A slip clutch protects the arm drive of a toy tank. This piece backs the clutch's spring and takes the torque from its sliding dog to the shaft. Heights count from the plane where the spring bears, positive away from the spring.

- Shaft: 3 mm steel hexagon, carrying 0.22 N m.
- Spring: 9 mm outside, 7 mm inside, 7.5 mm long as fitted, 21 to 26 N.
- The dog's back lies at −7.5 mm. Its three jaws, 57 degrees wide on a ring from 9.6 to 13.6 mm across, reach to −1.3 mm. It must be free to rise 1.1 mm, and no more.
- Another hub on the shaft ends at −5.5 mm.
- The case is 14.5 mm across inside. Its end wall runs from 1.55 to 3.0 mm, with a 5.8 mm bore that steadies the shaft.
- 100,000 a year.

Four jobs go into one acetal moulding: spring seat, jaws, stop and journal.

The flange is 13.7 mm across and 1.4 mm thick. Three jaws of 57 degrees stand between those of the dog, with 3 degrees free on each flank. They sit outside the spring, because at that radius 0.22 N m is only about 38 N over three jaws, and the dog still slides under load.

The jaws are 6.4 mm long, so their tips stop the dog after 1.1 mm of lift. A 6.6 mm spigot inside centres the spring.

The bore is a hexagon of 2.92 mm, pressed on the 3 mm shaft over 7.7 mm of length, between lead-ins of 0.3 mm. A press fit in plastic can creep, so the flange lies only 0.15 mm from the case's end wall, which then takes the spring's push. Beyond the flange, a 5.6 mm journal runs in the wall's bore.

The model, in FreeCAD:

```python
"""Spring collar."""

import math
import FreeCAD as App
import Part
from FreeCAD import Vector

DRAFT = 0.6
CROSS_AF = 3
HEX_PRESS = -0.08

CROSS_JOURNAL = 5.6
DOG_D = 13.6
DOG_LIFT = 1.1
JAWS, JAW_IN, JAW_ANGLE, COLLAR_T = 3, 9.6, 57, 1.4
CLUTCH_SPRING = dict(wire=1, outer=9, active_coils=3, free_length=10.7, fitted_length=7.5)  # 21 to 26 N: slips at 0.65 N m at the arms, which need 0.11 to rise and 0.47 from folded


def slope(degrees):
    return math.tan(math.radians(degrees))


def toward(distance, angle, z):
    return Vector(distance * math.cos(math.radians(angle)), distance * math.sin(math.radians(angle)), z)


def hexagon(flats, z):
    return [toward(flats / math.sqrt(3), 60 * k + 30, z) for k in range(6)]


def polygon_face(corners):
    return Part.Face(Part.makePolygon(corners + corners[:1]))


def between(a, b):
    """The solid with flat sides between two polygons in space."""
    faces = [a[::-1], b] + [[a[k - 1], a[k], b[k], b[k - 1]] for k in range(len(a))]
    solid = Part.Solid(Part.Shell([polygon_face(f) for f in faces]))
    if solid.Volume < 0:
        solid.reverse()
    return solid


def post(d, z0, z1, draft=DRAFT):
    """Round boss or hole, d across at z0, narrowing toward z1."""
    high = abs(z1 - z0)
    return Part.makeCone(d / 2, d / 2 - high * slope(draft), high, Vector(0, 0, z0), Vector(0, 0, z1 - z0))


def lead_in(flats, z0, z1, by=0.35, draft=41):
    """A hexagon grown by this much at z0, narrowing toward z1."""
    end_by = by - abs(z1 - z0) * slope(draft)
    low, high = sorted([(z0, by), (z1, end_by)])
    return between(hexagon(flats + 2 * low[1], low[0]), hexagon(flats + 2 * high[1], high[0]))


def key_hole(flats, z0, z1):
    """A hexagon seat with its lead-ins."""
    seat = polygon_face(hexagon(flats, z0 - 0.1)).extrude(Vector(0, 0, z1 - z0 + 0.2))
    return [seat, lead_in(flats, z1 + 0.1, z1 - 0.3), lead_in(flats, z0 - 0.1, z0 + 0.3)]


def jaws(root, tip, start=0):
    """They stand round the spring, far enough out to slide under the clutch's torque."""
    ring = post(DOG_D, root, tip).cut(post(JAW_IN, root, tip, -0.6))
    # the sector slides outward toward the tip, which drafts both its flanks
    shift = abs(tip - root) * slope(0.55) / math.sin(math.radians(JAW_ANGLE / 2))
    corners = [Vector(0, 0, root)] + [toward(DOG_D, s * JAW_ANGLE / 2, root) for s in (-1, 1)]
    sector = polygon_face(corners).extrude(Vector(shift, 0, tip - root))
    jaw = ring.common(sector)
    return [jaw.rotated(Vector(0, 0, 0), Vector(0, 0, 1), start + 360 * k / JAWS) for k in range(JAWS)]


start, end = -4.9, COLLAR_T + 2
collar = post(DOG_D + 0.1, 0, COLLAR_T).multiFuse([
    post(CROSS_JOURNAL, COLLAR_T, end),
    post(6.6, 0, start),
    *jaws(0, DOG_LIFT - CLUTCH_SPRING["fitted_length"], 180 / JAWS),
]).removeSplitter()
for tool in key_hole(CROSS_AF + HEX_PRESS, start, end):
    collar = collar.cut(tool)

result = collar
Part.show(result)
```
